Frame of a small robot's left upper arm. The datum is the point where the shoulder's roll axis (along y) crosses the arm; x outward, y back, z up, in mm.

- Front: a geared plate drives the arm and meets it at y −21, with screws at (x, z) −8, −33; −8, −49; 4, −49. Stall 5.1 N m.
- Rear: a 625 bearing (16 × 5) on the roll axis, front face at y 31.
- The shoulder gearbox lies between them and reaches up to 16 from the axis toward the arm as that lifts 0 to 90°.
- Twist servo: shaft down at x 1, y 0, horn face at z −109; case 40 × 20 × 40.5, reaching 30 outward. A 6805 bearing and a 46 square cap (screws at ±17.5) follow at z −110.5.
- Cover screws: outer shell at x 39, y ±23, z −34 and −72; front plate at x 7, y −31, z −74; inner plate at x −34, y ±12, z −44 and y 0, z −70.
- Leads: the twist servo's plug, 7.9 × 2.7, leaves to the back, and a clip for the arm's cables is held by one 2.9 × 9.5 screw at x −6, y 38, z −42.
- 30 a year.

Held on one side, the arm would twist on its gears. The frame is therefore a fork. The geared plate closes it in front, and a lug 7 thick holds the bearing behind. The block between them stops 27 below the axis, which leaves 11 to the gearbox.

Below, the twist servo lies in a cradle with walls of nearly 5. At its lower end two arcs back the bearing's outer ring, and the cap that holds the ring is screwed on around them, so the forearm hangs on the frame and not on the servo's shaft.

The covers need seats at odd places: two rounded bars reach out to x 44 for the outer shell, a post comes forward for the front plate, and the inner side is filled out to x −34. Hollows take material out where no screw needs it, because the shoulder has to lift it.

It is printed in PETG on its side, with layers along the arm. The bearing's seat is bored afterwards.

CAD program (FreeCAD, mm):

```python
"""Left upper arm."""

import FreeCAD as App
import Part
from FreeCAD import Vector
import math

RIGHT, LEFT, FRONT, BACK, UP, DOWN = Vector(-1, 0, 0), Vector(1, 0, 0), Vector(0, -1, 0), Vector(0, 1, 0), Vector(0, 0, 1), Vector(0, 0, -1)
FAR = 300  # beyond any piece


def seat(origin, out, along):
    """A place whose z points out and whose x lies along."""
    return App.Placement(Vector(*origin), App.Rotation(along, out.cross(along), out))


class Screws:
    """A set of like screws: their heads bear at points, face out, clamp grip and lie in counterbores sink deep."""

    def __init__(self, size, points, out, grip, sink=0):
        self.size = size
        self.points = points
        self.out = out
        self.grip = grip
        self.sink = sink


class Servo:
    """About the shaft, with z = 0 at the horn's face; the case runs from -near to far along x and its lugs bear at z = seat.
    Its flat lead leaves the near end wall, low down, through a boot (wide, proud, high)."""

    def __init__(self, near, far, width, seat, bottom, lug, ear, holes, screw, boot):
        self.near = near
        self.far = far
        self.width = width
        self.seat = seat
        self.bottom = bottom
        self.lug = lug
        self.ear = ear
        self.holes = holes
        self.screw = screw
        self.boot = boot


SCREWS = {  # thread: diameter, head across, head high, clearance hole, pilot hole
    "2.9": (2.9, 5.5, 2.4, 3.3, 2.3), "3.9": (3.9, 7.4, 3.2, 4.4, 3.1)}
BEARINGS = {"625": (5, 8.5, 16, 5), "6805": (25, 28.8, 37, 7)}  # bore, inner ring, outside, width
PRESS = 0.04
POCKET = 0.3
LEAD_IN = 0.4
STANDARD = Servo(10, 30, 20, -18.5, -46, 3, 7, [(x, y) for x in (-14.5, 34.5) for y in (-5, 5)], "2.9x13", (4.6, 3, 5))
PLUG_WAY = 10.5
ARM_TWIST = (1, 0, -109)
GEAR_ARM_Y = (-31, -21)
LUG_Y = (31, 38)
LIMB_TOP = -27
GEAR_ARM_SCREWS = Screws("3.9x16", [(-8, -27.5, -33), (-8, -27.5, -49), (4, -27.5, -49)], FRONT, 6.5, 5)
CAP = 46
CAP_CORNER = -4
CAP_Z = (1.5, 8.5, 10.25)
CAP_SCREWS = Screws("2.9x13", [(x, y, 6) for x in (-17.5, 17.5) for y in (-17.5, 17.5)], UP, 6 - CAP_Z[0], 5)
TWIST_SERVO = seat((0, 0, 0), DOWN, LEFT)
OUTER_SHELL_SCREWS = [Screws("2.9x16", [(39, s * 31, z) for z in (-34, -72)], Vector(0, s, 0), 8, 20) for s in (-1, 1)]
FRONT_PLATE_SCREWS = Screws("2.9x16", [(5, -39, -34), (7, -39, -74)], FRONT, 8, 15)
INNER_PLATE_SCREWS = Screws("2.9x13", [(-37, -12, -44), (-37, 12, -44), (-37, 0, -70)], RIGHT, 3, 15)
ARM_HOLES = [(-26, -41), (-26, -50)]
CLIP_STRAP = (9.5, 1.2)
CLIP_SCREW = Screws("2.9x9.5", [(0, 0, 2 * CLIP_STRAP[1])], UP, 2 * CLIP_STRAP[1])
LUG_CLIP = seat((-6, LUG_Y[1], -42), BACK, RIGHT)


def placed(shapes, at):
    return [shape.transformed(at.toMatrix()) for shape in shapes]


def rounded_outline(corners, lift):
    """A face through corners, each rounded to its radius, or cut off if that is negative; lift sets (u, v) in space."""
    points, arcs = [Vector(*lift(*c[:2])) for c in corners], []
    for k, (p, corner) in enumerate(zip(points, corners)):
        a = (points[k - 1] - p).normalize()
        b = (points[(k + 1) % len(points)] - p).normalize()
        r, half = corner[2] if len(corner) > 2 else 0, a.getAngle(b) / 2
        back = r / math.tan(half) if r > 0 else -r
        middle = p + (a + b).normalize() * (r / math.sin(half) - r) if r > 0 else None
        arcs.append((p + a * back, middle, p + b * back))
    edges = []
    for (start, middle, end), after in zip(arcs, arcs[1:] + arcs[:1]):
        if middle is not None:
            edges.append(Part.Arc(start, middle, end).toShape())
        elif (end - start).Length > 1e-6:
            edges.append(Part.makeLine(start, end))
        if (after[0] - end).Length > 1e-6:
            edges.append(Part.makeLine(end, after[0]))
    return Part.Face(Part.Wire(edges))


def lifted(axis, w):
    return {"x": lambda u, v: (w, u, v), "y": lambda u, v: (u, w, v), "z": lambda u, v: (u, v, w)}[axis]


def plate(axis, span, corners):
    """An outline extruded over span along axis; its corners are (y, z) on x, (x, z) on y and (x, y) on z."""
    way = Vector(*lifted(axis, span[1] - span[0])(0, 0))
    return rounded_outline(corners, lifted(axis, span[0])).extrude(way)


def block(xs, ys, zs, r=0, along="z"):
    """A box whose edges along one axis are rounded."""
    span, us, vs = {"x": (xs, ys, zs), "y": (ys, xs, zs), "z": (zs, xs, ys)}[along]
    return plate(along, span, [(us[i], vs[k], r) for i, k in ((0, 0), (1, 0), (1, 1), (0, 1))])


def rods(axis, span, d, centres=((0, 0),)):
    """Round bosses or holes over span along axis."""
    low, high = span
    return [Part.makeCylinder(d / 2, high - low, Vector(*lifted(axis, low)(*c)), Vector(*lifted(axis, 1)(0, 0))) for c in centres]


def turned(profile):
    """Corners (r, z) revolved about z."""
    return rounded_outline(profile, lifted("y", 0)).revolve(Vector(0, 0, 0), Vector(0, 0, 1), 360)


def both(half):
    return -half, half


def screw_holes(screws):
    """Counterbore, clearance hole and pilot hole: cut alike from the piece that is held and the one that holds."""
    thread, length = screws.size.split("x")
    _, head, _, clear, pilot = SCREWS[thread]
    top = [(0, screws.sink), (head / 2 + 0.4, screws.sink), (head / 2 + 0.4, 0), (clear / 2, 0)] if screws.sink else [(0, 0.5), (clear / 2, 0.5)]
    tip = [(pilot / 2, -screws.grip), (pilot / 2, -float(length) - 1), (0, -float(length) - 1)]
    tool = turned([*top, (clear / 2, -screws.grip), *tip])
    turn = App.Rotation(UP, screws.out)
    return [tool.transformed(App.Placement(Vector(*p), turn).toMatrix()) for p in screws.points]


def post(screws, point, d, length):
    """A post that takes a screw, from the face that it clamps inward."""
    return Part.makeCylinder(d / 2, length, Vector(*point) - screws.out * (screws.grip + length), screws.out)


def lug_screws(servo):
    return Screws(servo.screw, [(*p, servo.seat + servo.lug) for p in servo.holes], UP, servo.lug)


def facets(sections):
    """A solid with flat or ruled sides through outlines (z, corners)."""
    return Part.makeLoft([rounded_outline(corners, lifted("z", z)).OuterWire for z, corners in sections], True, True)


def case_pocket(servo, above):
    """Room for the case, for its lugs on their way in, and for their screws."""
    half = servo.width / 2 + POCKET

    def outline(e):
        return [(-servo.near - e, -servo.width / 2 - e), (servo.far + e, -servo.width / 2 - e),
                (servo.far + e, servo.width / 2 + e), (-servo.near - e, servo.width / 2 + e)]

    return [
        facets([(servo.bottom - 0.5, outline(POCKET)), (servo.seat - LEAD_IN, outline(POCKET)), (servo.seat, outline(POCKET + LEAD_IN))]),
        block((-servo.near - POCKET, servo.far + POCKET), both(half), (servo.seat, servo.seat + 1)),
        block((-servo.near - servo.ear - 1, servo.far + servo.ear + 1), both(half), (servo.seat, servo.seat + above)),
        *screw_holes(lug_screws(servo)),
    ]


def servo_pocket(servo, above):
    """With a slot for the boot on its way in, and a window through a side for the lead and its plug."""
    wide, proud, _ = servo.boot
    bay, zs = (-servo.near - 2 * proud - 0.5, 1 - servo.near), (servo.bottom - 0.5, servo.bottom - 0.5 + PLUG_WAY)
    return [
        *case_pocket(servo, above),
        block((-servo.near - proud - 2, 0), both(wide / 2 + POCKET), (zs[0], servo.seat + 1)),
        block(bay, (-(servo.width / 2 + POCKET + 14), wide / 2), zs, r=1.5, along="y"),
    ]


def bearing_seat(name, through):
    """A seat from z = 0 down, with a lead-in, and a shoulder for the outer ring."""
    _, _, outside, width = BEARINGS[name]
    r, lip = (outside - PRESS) / 2, outside / 2 - 1.5
    return turned([(0, 0), (r + LEAD_IN, 0), (r, -LEAD_IN), (r, -width), (lip, -width), (lip, -through), (0, -through)])


def twist_cradle(floor, sides):
    """A servo's cradle, with two cheeks for the bearing cap."""
    return [
        block((-CAP / 2, STANDARD.far + 11), sides, (floor, STANDARD.seat), r=CAP_CORNER),
        block(both(CAP / 2), both(CAP / 2), (STANDARD.seat - 3, CAP_Z[0]), r=CAP_CORNER),
    ]


def twist_pocket():
    """Two arcs are left, on which the bearing's outer ring rests."""
    return [
        *servo_pocket(STANDARD, CAP_Z[0] - STANDARD.seat),
        block(both(CAP / 2), both(STANDARD.width / 2 + 0.5), (STANDARD.seat, CAP_Z[0])),
        *rods("z", (STANDARD.seat, CAP_Z[0]), BEARINGS["6805"][2] - 3),
        *screw_holes(CAP_SCREWS),
    ]


LUG_AXLE = seat((0, LUG_Y[0], 0), FRONT, LEFT)


def limb_fork():
    """The block that the gear arm is screwed to, and the lug that holds the far bearing."""
    return [
        plate("y", LUG_Y, [(-13, 13, 12), (-15, -56), (13, -56), (13, 13, 12)]),
        block((-15, 13), (GEAR_ARM_Y[1], LUG_Y[0]), (-56, LIMB_TOP)),
    ]


def limb_fork_holes():
    return [
        *placed([bearing_seat("625", 8)], LUG_AXLE),
        *screw_holes(GEAR_ARM_SCREWS),
        *placed(screw_holes(CLIP_SCREW), LUG_CLIP),
    ]


def make_left_upper_arm():
    at = App.Placement(Vector(*ARM_TWIST), App.Rotation()) * TWIST_SERVO
    x, inner = ARM_TWIST[0], INNER_PLATE_SCREWS.points[0][0] + INNER_PLATE_SCREWS.grip
    solids = [
        *limb_fork(),
        *placed(twist_cradle(STANDARD.bottom - 5, both(15)), at),
        block((inner, x + CAP / 2), (GEAR_ARM_Y[1], CAP / 2), (-58, -36), r=CAP_CORNER),
        block((inner, x - CAP / 2), both(11), (-78, -58)),
        block((inner, x - CAP / 2), both(2), (ARM_TWIST[2] + 2, -78)),
        plate("y", both(CAP / 2), [(12, -40), (44, -40, 5.5), (44, -28, 5.5), (12, -28)]),
        block((x + 30, 44), both(CAP / 2), (-78, -66), r=5.5, along="y"),
        post(FRONT_PLATE_SCREWS, FRONT_PLATE_SCREWS.points[1], 9, 17),
    ]
    holes = [
        block((inner + 12, x + CAP / 2), (-7, 19), (-54, -41), r=4, along="x"),
        block((x + CAP / 2, FAR), both(12), (-41, -27), r=4),
        *rods("y", (GEAR_ARM_Y[1], GEAR_ARM_Y[1] + 5), 3, ARM_HOLES),
        *placed(twist_pocket(), at),
        *limb_fork_holes(),
    ]
    for screws in (*OUTER_SHELL_SCREWS, FRONT_PLATE_SCREWS, INNER_PLATE_SCREWS):
        holes += screw_holes(screws)
    frame = solids[0].multiFuse(solids[1:]).removeSplitter()
    for hole in holes:
        frame = frame.cut(hole)
    return frame.removeSplitter()


result = make_left_upper_arm()
Part.show(result)
```
